One axle carries the middle joint of a robot thumb, and it also has to hold a round cap on each side of the thumb. Measure from the joint's middle plane.

The first thumb segment has two aluminium cheeks, from 5.6 to 8 mm on each side, with 4.00 mm bores; the axle must not turn in them. The next segment swings between them through 69° on two bronze bushes of 4.06 mm bore, from 3.9 to 5.55 mm. The caps lie flat on the cheeks' outer faces. Each has a central 2.2 mm hole in a floor 1 mm thick, recessed for a flat screw head, and should clamp on the cheek, not on the axle.

The joint's drive and an 18 N grip put up to 270 N on the axle. The place is dry and greased. 300 thumbs a year.

The caps decide the shape: each end gets a blind M2 thread, 4 mm deep, for the cap's screw. The two drillings stop 2.7 mm short of the middle, so the core stays solid there.

The axle is 4.02 mm in diameter, a 0.02 mm press in the cheeks, and runs with about 0.04 mm of play in the bushes. At 15.8 mm long it ends 0.1 mm inside each cheek's face, so the caps seat on the cheeks. Chamfers of 0.3 mm help it into the bores.

Each side carries 135 N. At the shear plane the thread leaves 9.5 mm², so the stress is only 14 MPa. Hardening is not needed for strength, and the bronze bushes are the softer partner. I therefore turn it from 303 stainless, which cuts and taps easily, and passivate it.

The part in FreeCAD (millimetres):

```python
"""Thumb pivot."""

import FreeCAD as App
import Part
from FreeCAD import Vector
import math

PRESS = 0.02  # interference of the axle in the cheeks' bores
PITCH = {1.6: 0.35, 2: 0.4, 2.3: 0.5, 3: 0.5, 5.5: 0.5, 17: 1}
CHEEK_Y = (5.6, 8)


def hole(d, start, end):
    """A drill along z from start to end."""
    return Part.makeCylinder(d / 2, abs(end - start), Vector(0, 0, min(start, end)))


def blind_thread(d, start, end):
    """A thread from start to end, drilled three pitches deeper."""
    return [
        hole(d, start, end),
        hole(d - PITCH[d], start, end + math.copysign(3 * PITCH[d], end - start)),
    ]


r, half = (4 + PRESS) / 2, CHEEK_Y[1] - 0.1
pivot = Part.makeCylinder(r, 2 * half, Vector(0, 0, -half))
pivot = pivot.makeChamfer(0.3, [e for e in pivot.Edges if isinstance(e.Curve, Part.Circle)])
for way in (-1, 1):
    for drill in blind_thread(2, way * half, way * (half - 4)):
        pivot = pivot.cut(drill)

result = pivot
Part.show(result)
```
